Four hand-pump syringes lie side by side in a control box, held by their flanges at the front; this plate steadies their barrels 24 mm further back. From the plate's centre, the barrels pass at x ±14.75 and ±44.25 and are 16.6 mm across. The plate stands between a base and a lid 28 mm apart and 125 mm wide, which have slots 10 mm long for it at x ±29.5. Three walls in front bring tabs 10 mm high and 2.5 mm thick at x 0 and ±57, at mid height. A thumb pushing off line presses a barrel sideways with up to 10 N. The barrels must slide in, and tilt by 6° to come out. 20,000 a year.

The plate only has to keep four barrels in line, so a flat sheet with holes is enough: 2.5 mm plywood, laser cut, 125 × 28 mm.

The holes are 17.1 mm, which leaves 0.25 mm all round. A barrel tilted by 6° in a 2.5 mm sheet needs about 16.95 mm, so it still comes out. A 5 mm plate would bind.

Above and below each hole 5.4 mm of wood remains. The narrowest web, 2.8 mm, lies between the outer holes and the outer wall slots. A side load of 10 N is small for either.

Two 10 mm tabs on the top edge and two on the bottom lock the plate into lid and base. The slots for the walls are 2.75 mm wide for sheet that varies by 0.2 mm, and 0.04 mm short of the tab, for a push fit.

The part in OpenSCAD (millimetres):

```openscad
// Barrel plate.

$fn = 96;

PLY = 2.5;  // basswood model plywood, within 0.2
PLAY = 0.25;  // of the sheet's thickness in a slot
SLOT = PLY + PLAY;
GRIP = 0.04;  // a slot is so much shorter than its tab: a push fit that holds each plate while its glue sets
LEAD = 0.5;  // lead-in at the corners of tabs and hooks
TAB = 10;
BASE_W = 125;
BOX_H = 28;
WALL_PITCH = 57;
CONTROL_PITCH = 29.5;
CONTROL_OUTSIDE = 16.6;  // 10 ml

// Evenly spaced places along x, about the middle.
module row(pitch, count, y = 0) {
    for (k = [0 : count - 1])
        translate([(k - (count - 1) / 2) * pitch, y])
            children();
}

module plate() {
    linear_extrude(PLY)
        difference() {
            union() {
                square([BASE_W, BOX_H], center = true);
                row(2 * CONTROL_PITCH, 2)
                    offset(r = LEAD)
                        square([TAB - 2 * LEAD, BOX_H + 2 * PLY - 2 * LEAD], center = true);
            }
            row(CONTROL_PITCH, 4)
                circle(CONTROL_OUTSIDE / 2 + PLAY);
            row(WALL_PITCH, 3)
                square([SLOT, TAB - GRIP], center = true);
        }
}

plate();
```
